Objects under a stereo microscope lie on this round plate. Thin ones are lit through it by a single LED whose condenser ends 37 mm below, and the light must look even over a field of 10 mm.

The plate drops into a seat in the deck, 60.4 mm in diameter and 2.9 mm deep, and must lie flush with the deck. It rests on a ledge that leaves 54 mm open. At the rear the ledge is sunk by 1.7 mm: the user presses the plate there, its front edge rises, and it comes out for washing.

Samples, tweezers and glass slides touch it, and it is wiped with 70% ethanol. Two clips press on it with about 1 N each. Allow for a hand that leans on it with 50 N, spread over the opening. Yearly need: 10,000.

Ethanol and tweezers decide the material. Acrylic can craze in alcohol and scratches easily, so the plate is soda-lime glass. It is cut from 3 mm sheet, and its rim is ground.

One face is ground matt. This scatters the LED's light, which would otherwise show as a bright spot in the field. The finished thickness is 2.9 mm, equal to the seat's depth, so a slide can pass from deck to plate without a step.

The diameter is 60 mm. That leaves 0.2 mm all round in the seat, enough for the plate to tip out under a finger, and it still overlaps the ledge by 3 mm.

With 50 N spread over the opening and the whole edge supported, the stress would be about 0.38 x 50 / 2.9² = 2.3 MPa. The sunk part of the ledge raises it, but glass bears several times as much. Both edges have 0.3 mm bevels, because a sharp glass edge chips and cuts the fingers that lift it.

CAD program (FreeCAD, mm):

```python
"""Stage plate."""

import FreeCAD as App
import Part
from FreeCAD import Vector

STAGE_D = 60
STAGE_T = 2.9
STAGE_BEVEL = 0.3

plate = Part.makeCylinder(STAGE_D / 2, STAGE_T)
rims = [e for e in plate.Edges if isinstance(e.Curve, Part.Circle)]

result = plate.makeChamfer(STAGE_BEVEL, rims)
Part.show(result)
```
